Front shell of a watertight outdoor 60 A socket connector, 10,000 a year, -25 to 40 °C. In mm; z runs forward from the rear joint, y up, x right from the front.

- Rear body: 80 across, 69 x 2.5 O-ring in a 73.8 bore to z -3.7, then 70.3. Four 3.5 screws enter 8, on a 57 square.
- Contact carrier: 60 across, neck 57 at z 0 to 3, keyed 6 wide to y -29.7. A 63.4 retainer clamps from behind.
- Plug: bore 70.3 to 71.5, 6 x 6 key below.
- PA6 mouth ring: 77.1 socket from z 62.5, 76 over z 67.5 to 69.5.
- Lid: 32 arm, 5 pin at z 49.5, y 55. Open, its stop leans 15° back. Spring leg bears at x 11.4, y 41, z 35.

Loads: 667 N forward on the ring; 50 N on the open lid, 118 from the pin.

Plug, contacts, lid and rear body all meet in this shell. I injection mould it whole in PA6, which also welds to the PA6 ring.

A 3 mm shoulder is clamped between carrier and retainer. The barrel's outside has 0.5° of draft. The same in the well would narrow the bore from 71.4 to 70.24 mm, and the floor would miss the limit by 0.06 mm. The well therefore has 0.25°, which makes the floor 71.4 - 2 × 66.5 × tan 0.25° = 70.82 mm. Its core is polished lengthwise, so that the shell still slides off. The wall is 2.7 mm thick at the front and 3.6 mm at the shoulder.

The 70 mm spigot squeezes the O-ring to 1.9 mm. The mould's side slides stop ahead of it, so no split line crosses the seal. The screws stand outside it and take 667 / 4 = 167 N each.

The hinge bracket is hollow and open forward, so the well's core forms it too. Its roof edge stops the lid at most 7 mm from the pin, with 50 × 118 / 7 = 840 N or more. The two 3.5 mm cheeks then bear about 840 / (2 × 3.5 × 5) = 24 MPa.

The part in CadQuery (millimetres):

```python
"""Front housing."""

import cadquery as cq
from math import cos, radians, sin, sqrt, tan

WALL, PLAY, EDGE = 3, 0.3, 0.8
DRAFT, LEAST_DRAFT = 1, 0.5  # the least goes where a fit allows no more
WELL_DRAFT = 0.25  # at 0.5 the well's floor would be too narrow for the plug
WELL_R, INSERT_R, KEYWAY_W, KEYWAY_R = 35.7, 30, 8, 42
BARREL_R, BARREL_L, RIB_NOSE, LUG_L = 39, 62.5, 2.5, 4.5
RIB_W, RIB_R, RIB_CORNER, RIB_ROOT = KEYWAY_W + 2 * WALL, 45.5, 2.5, 1
SPIGOT_R, SPIGOT_L, SEAT_R, KEY_W = 35, 6.5, 28.5, 6
BRACKET_W, CHEEK, EAR_R, ROOF_SLOPE = 40, 3.5, 7, 15
HINGE_AT = 49.5
HINGE_H = 55
HINGE_D = 5
BRACKET_L = HINGE_AT + EAR_R
PEAK = HINGE_H + EAR_R * tan(radians(45 + ROOF_SLOPE / 2))
EAVE = PEAK - BRACKET_L * tan(radians(ROOF_SLOPE))
HINGE_GRIP = 0.08  # press fit of the pin's plain shank, to which its knurl adds
LAP_L = 7
COLLAR_R = 40
COLLAR_L = 30
SQUARE = 70
CORNER_R = 6.5
SCREW_PITCH = SQUARE - 2 * CORNER_R
BODY_SCREW_L = 38
BODY_PILOT_R = 1.3
KNUCKLE_R = 5
WIRE = 1.3
COILS = 17
COIL_PITCH = 1.35
SPRING_SEAT = 41
BACK_LEG = 30
FRONT_LEG = 20
WRAP = 360 * COILS - BACK_LEG - FRONT_LEG
COIL_L = COIL_PITCH * WRAP / 360
SIDE = cq.Plane(origin=(0, 0, 0), xDir=(0, 0, 1), normal=(-1, 0, 0))  # sketches of (along, up)


def turned(*points):
    """A solid of revolution about z from (radius, z) corners."""
    return cq.Workplane("XZ").polyline(points).close().revolve(360, (0, 0, 0), (0, 1, 0))


def tapered(r, z0, z1, draft=LEAST_DRAFT):
    """A round core or boss of radius r at z0, with draft toward z1."""
    return turned((0, z0), (r, z0), (r - tan(radians(draft)) * abs(z1 - z0), z1), (0, z1))


def drafted(outline, z0, z1, draft=LEAST_DRAFT):
    """The outline at z0, extended with draft toward z1."""
    inset = tan(radians(draft)) * abs(z1 - z0)
    return cq.Workplane(obj=cq.Solid.makeLoft([outline(z0).val(), outline(z1, -inset).val()], True))


def blunt(body, end, radius=EDGE):
    """The solid with the edges of its lower ("<Z") or upper (">Z") end rounded."""
    return body.faces(end).edges().fillet(radius)


def keyed(r, width, reach, corner, z, grow):
    """A circle with the keyway at the bottom."""
    r, side, reach, corner = r + grow, width / 2 + grow, reach + grow, corner + grow
    root = RIB_ROOT - grow
    root_y = -sqrt((r + root) ** 2 - (side + root) ** 2)
    x, y = (side + root) * r / (r + root), root_y * r / (r + root)
    return (
        cq.Workplane("XY", origin=(0, 0, z))
        .moveTo(-side, root_y)
        .lineTo(-side, corner - reach)
        .tangentArcPoint((corner - side, -reach), relative=False)
        .lineTo(side - corner, -reach)
        .tangentArcPoint((side, corner - reach), relative=False)
        .lineTo(side, root_y)
        .tangentArcPoint((x, y), relative=False)
        .threePointArc((0, r), (-x, y))
        .tangentArcPoint((-side, root_y), relative=False)
        .close()
    )


def barrel(z, grow=0):
    return keyed(BARREL_R, RIB_W, RIB_R, RIB_CORNER, z, grow)


def well(z, grow=0):
    return keyed(WELL_R, KEYWAY_W, KEYWAY_R, RIB_ROOT, z, grow)


def seat(z, grow=0):
    """A block with a groove for the wire in its top."""
    side, groove = WIRE / 2 + 1.7 + grow, WIRE / 2 - grow
    return (
        cq.Workplane("XY", origin=(COIL_L / 2, SPRING_SEAT + PLAY, z))
        .polyline([
            (-side, -5 - grow), (side, -5 - grow), (side, 2 + grow), (groove, 2 + grow),
            (groove, grow), (-groove, grow), (-groove, 2 + grow), (-side, 2 + grow),
        ])
        .close()
    )


def polar(r, angle):
    return cq.Vector(r * cos(radians(angle)), r * sin(radians(angle)))


LUG_CORES = [polar(BARREL_R + PLAY, 45 + 90 * k + side) for k in range(4) for side in (-8, 8)]
HINGE = cq.Vector(HINGE_AT, HINGE_H)


def bracket_room():
    """The hollow of the hinge bracket; the front edge of its roof stops the lid."""
    room = (
        cq.Workplane(SIDE)
        .polyline([
            (WALL, 0), (BARREL_L, 0), (BARREL_L, PEAK + WALL),
            HINGE + polar(2 * EAR_R, 90 + ROOF_SLOPE),
            HINGE + polar(EAR_R - WALL, 90 + ROOF_SLOPE),
            (WALL, EAVE - 2.3),
        ])
        .close()
        .extrude(BRACKET_W, both=True)
        .moveTo(HINGE_AT, HINGE_H)
        .circle(KNUCKLE_R + PLAY)
        .extrude(BRACKET_W, both=True)
    )
    front = BRACKET_W / 2 - CHEEK
    back = front - BARREL_L * tan(radians(LEAST_DRAFT))
    between_cheeks = (
        cq.Workplane("XZ")
        .polyline([(-back, 0), (back, 0), (front, BARREL_L), (-front, BARREL_L)])
        .close()
        .extrude(2 * HINGE_H, both=True)
    )
    return room.intersect(between_cheeks)


reach = BODY_SCREW_L - COLLAR_L + 2 * PLAY

# Corner lugs, which run out into the barrel
housing = (
    cq.Workplane("XY")
    .rect(SQUARE, SQUARE)
    .extrude(3 * LUG_L)
    .edges("|Z")
    .fillet(CORNER_R)
    .intersect(
        cq.Workplane("XY")
        .rect(SQUARE + 2 * LUG_L, SQUARE + 2 * LUG_L)
        .extrude(3 * LUG_L, taper=45)
    )
)

# Hinge bracket
bracket = (
    cq.Workplane(SIDE)
    .moveTo(0, 0)
    .lineTo(BRACKET_L, 0)
    .lineTo(BRACKET_L, HINGE_H)
    .threePointArc(HINGE + polar(EAR_R, 45 + ROOF_SLOPE / 2), HINGE + polar(EAR_R, 90 + ROOF_SLOPE))
    .lineTo(0, EAVE)
    .close()
    .extrude(BRACKET_W / 2, both=True)
    .faces("<X or >X")
    .edges("not(<Y or <Z)")
    .fillet(EDGE)
    .cut(bracket_room())
)
pin = (
    cq.Workplane(SIDE)
    .moveTo(HINGE_AT, HINGE_H)
    .circle((HINGE_D - HINGE_GRIP) / 2)
    .extrude(BRACKET_W, both=True)
)
housing = housing.union(bracket).cut(pin)

# Grooved seat of the spring's back leg
housing = housing.union(drafted(seat, 1, HINGE_AT - 10))

# Barrel and keyway rib, whose nose laps under the collar
housing = housing.union(blunt(drafted(barrel, 0, BARREL_L + LAP_L), ">Z"))
nose = barrel(0).extrude(-RIB_NOSE).cut(
    cq.Workplane("XY").circle(COLLAR_R + PLAY).extrude(-RIB_NOSE)
)
housing = housing.union(nose)

# Well, seal spigot and keyed shoulder
housing = housing.cut(blunt(drafted(well, BARREL_L + LAP_L, WALL, WELL_DRAFT), "<Z", PLAY))
housing = housing.union(
    turned((SPIGOT_R - WALL, 0), (SPIGOT_R, 0), (SPIGOT_R - 0.05, 1 - SPIGOT_L),
           (SPIGOT_R - 0.5, -SPIGOT_L), (SPIGOT_R - WALL + 0.2, -SPIGOT_L))
)
shoulder = (
    cq.Workplane("XY")
    .circle(SEAT_R + PLAY / 2)
    .extrude(WALL)
    .moveTo(0, -(INSERT_R + PLAY) / 2)
    .rect(KEY_W + PLAY, INSERT_R + PLAY)
    .extrude(WALL)
)
housing = housing.cut(shoulder)

pilot = blunt(tapered(BODY_PILOT_R, 0, reach), ">Z", 0.5).val()
housing = housing.cut(
    cq.Workplane("XY")
    .rarray(SCREW_PITCH, SCREW_PITCH, 2, 2)
    .eachpoint(lambda loc: pilot.moved(loc))
)
core = tapered(1.3, 0, LUG_L + 0.5, DRAFT).val()
housing = housing.cut(
    cq.Workplane("XY")
    .pushPoints(LUG_CORES)
    .eachpoint(lambda loc: core.moved(loc))
)

result = housing
```
